We need a front cover for a dredge's hoist tower. Datum is the centre of the head beam; forward and down are positive. The beam's lower front edge is at 30, 30. Behind the cover runs a sheave with its axis at 60 forward, 170 down and a rim radius of 68 mm. An 8 mm rope leaves it at 111, 138 and goes straight to the winch drum at 496, 759. The cover should reach forward over the rope to about 500 mm and end above the winch, whose top is 651 down. Side panels close it at 440 mm left and right. It also carries a solar module, 385 x 270 mm, on four M6 screws at 350 x 200, whose lead leaves 140 mm left of the module's centre. No one stands on it. 20 a year, in sun and spray.

A flat sheet from the beam to the front edge would pass 63 mm from the sheave's axis, and the rim needs 68. So the sheet is creased: an upper slope at 40 degrees, which clears the rim by about 17 mm, and a lower one at 62 degrees. The upper slope is 369 mm long and takes the whole module on its flat part, facing the sky.

It is 2 mm aluminium 5052-H32, 880 mm wide. This alloy folds well and stands the weather under powder coat. The crease has a 150 mm radius.

The lower edge is turned in by 28 mm at a 3 mm radius. That stiffens the long free edge and leaves no raw edge outward. It still clears the rope by nearly 50 mm, and the sheet ends 634 mm down, above the winch.

Four 6.6 mm holes and a 20 mm hole for the lead's grommet are cut in the flat, before bending.

CAD program (CadQuery, mm):

```python
"""Hood front, drawn about the centre of the head beam with y aft and z up, so the brief's forward and down are negative here. HOOD_LINE is the middle of the sheet, with the beam's centre at HEAD_Z."""

import math

import cadquery as cq

RIGHT = (1, 0, 0)
CLEAR = {3: 3.4, 4: 4.5, 5: 5.5, 6: 6.6, 8: 9, 10: 11, 12: 13.5, 16: 17.5, 20: 22}
POST_BOX = (60, 60, 6, 9)
POST_X = 410
HEAD_Z = 3135
TOWER_OUT = POST_X + POST_BOX[0] / 2
HOOD_T = 2
CREASE_R = 150
HOOD_LINE, HOOD_BENDS = [(-35, 3097), (-320, 2862), (-505, 2515), (-480, 2502)], (CREASE_R, 3)
SOLAR_DOWN = 160
SOLAR_SCREWS = (350, 200)
SOLAR_LEAD_X = -140
SOLAR_HOLE = 20


def strip_section(line, bends, thickness):
    """The section of a bent sheet, from the line through its middle and the inside radius of each bend."""
    points = [cq.Vector(*p) for p in line]
    ways = [(b - a).normalized() for a, b in zip(points, points[1:])]
    normals = [cq.Vector(-w.y, w.x) for w in ways]

    # the ends of the straights, each with the normal of its straight
    stations = [(points[0], normals[0])]
    for k, radius in enumerate(bends, 1):
        setback = (radius + thickness / 2) * math.tan(ways[k - 1].getAngle(ways[k]) / 2)
        stations.append((points[k] - ways[k - 1] * setback, normals[k - 1]))
        stations.append((points[k] + ways[k] * setback, normals[k]))
    stations.append((points[-1], normals[-1]))

    left = [p + n * (thickness / 2) for p, n in stations]
    right = [p - n * (thickness / 2) for p, n in reversed(stations)]
    section = cq.Workplane("YZ").moveTo(left[0].x, left[0].y)
    for side in (left[1:], right[1:]):
        if side[0] is right[1]:
            section = section.lineTo(right[0].x, right[0].y)
        for k, q in enumerate(side):
            if k % 2:
                section = section.tangentArcPoint((q.x, q.y), relative=False)
            else:
                section = section.lineTo(q.x, q.y)
    return section.close()


def below_head(points):
    return [(y, z - HEAD_Z) for y, z in points]


HOOD_TOP, HOOD_CREASE = [cq.Vector(0, y, z) for y, z in below_head(HOOD_LINE)[:2]]
HOOD_SLOPE = (HOOD_TOP - HOOD_CREASE).normalized()
HOOD_NORMAL = cq.Vector(*RIGHT).cross(HOOD_SLOPE)
SOLAR_PLACE = cq.Plane(
    origin=HOOD_TOP - HOOD_SLOPE * SOLAR_DOWN + HOOD_NORMAL * (HOOD_T / 2),
    xDir=RIGHT,
    normal=HOOD_NORMAL,
)

front = (
    strip_section(below_head(HOOD_LINE), HOOD_BENDS, HOOD_T)
    .extrude(TOWER_OUT, both=True)
    .copyWorkplane(cq.Workplane(SOLAR_PLACE))
    .rarray(*SOLAR_SCREWS, 2, 2)
    .hole(CLEAR[6], 5)
    .pushPoints([(SOLAR_LEAD_X, 0)])
    .hole(SOLAR_HOLE, 5)
)

result = front
```
